A switchgear cabinet's lift-off cable cover tips forward about its foot. A sheet hook inside the cover reaches behind this bar, which holds the foot in while the top swings out.

- Hook: 111.4 mm wide, with a slot 8.4 mm across that must slide up and down over the bar and turn 60° on it.
- Support: two steel arms, 4 mm thick and 112 mm apart inside; each takes the bar from below in a round notch, open below and in front, that will be cut to suit it.
- Load: 100 N at mid-span, from a cover that is jerked.
- Indoors, painted together with the arms.
- 1,800 a year.

A plain round bar does this: the hook can turn on it at any angle, and there is nothing to machine. It is sawn from 8 mm S235 stock.

In the 8.4 mm slot, 8 mm leaves 0.2 mm on each side, enough for the paint and a free slide. Taken as a beam over the 116 mm between the arms' middles, 100 N gives 100 × 116 / 4 = 2,900 N mm. The section modulus is 50 mm³, so the stress is 58 MPa, a quarter of the steel's yield.

The bar is 128 mm long. It lies in the notches of both arms and stands out 4 mm beyond each, which leaves a ledge for a weld on the outside, away from the hook. The notches are open in front, so these welds alone hold the bar against the hook's pull: 50 N at each end, which is little for a weld. Powder coating follows the welding.

The part in build123d (millimetres):

```python
"""Rest bar."""

import math
from build123d import *

REST_D = 8
REST_HALF = 56
PLATE_T = 4


def outline(*points):
    """A face through (u, v) or (u, v, corner radius)."""
    if sum(a[0] * b[1] - a[1] * b[0] for a, b in zip(points, points[1:] + points[:1])) < 0:
        points = points[::-1]
    corners = []
    for before, here, after in zip(points[-1:] + points[:-1], points, points[1:] + points[:1]):
        corner, radius = Vector(*here[:2]), here[2] if len(here) > 2 else 0
        if not radius:
            corners.append([corner])
            continue
        back, on = (Vector(*before[:2]) - corner).normalized(), (Vector(*after[:2]) - corner).normalized()
        half = math.radians(back.get_angle(on)) / 2
        leg, rise = radius / math.tan(half), radius / math.sin(half) - radius
        corners.append([corner + back * leg, corner + (back + on).normalized() * rise, corner + on * leg])
    edges = []
    for here, after in zip(corners, corners[1:] + corners[:1]):
        if len(here) > 1:
            edges.append(Edge.make_three_point_arc(*here))
        if (after[0] - here[-1]).length > 1e-6:
            edges.append(Edge.make_line(here[-1], after[0]))
    return Face(Wire(edges))


def profile(*points):
    """Half a section in radius and z, to be revolved about z."""
    return Plane.XZ * outline(*points)


def steps(start, *lands, bore=0):
    """The profile of a stepped shaft: each land is a diameter and the z at which it ends."""
    points, z = [(bore / 2, start)], start
    for d, end in lands:
        points += [(d / 2, z), (d / 2, end)]
        z = end
    return profile(*points, (bore / 2, z))


half = REST_HALF + PLATE_T + 4
with BuildPart() as bar:
    revolve(steps(-half, (REST_D, half)))

result = bar.part
```
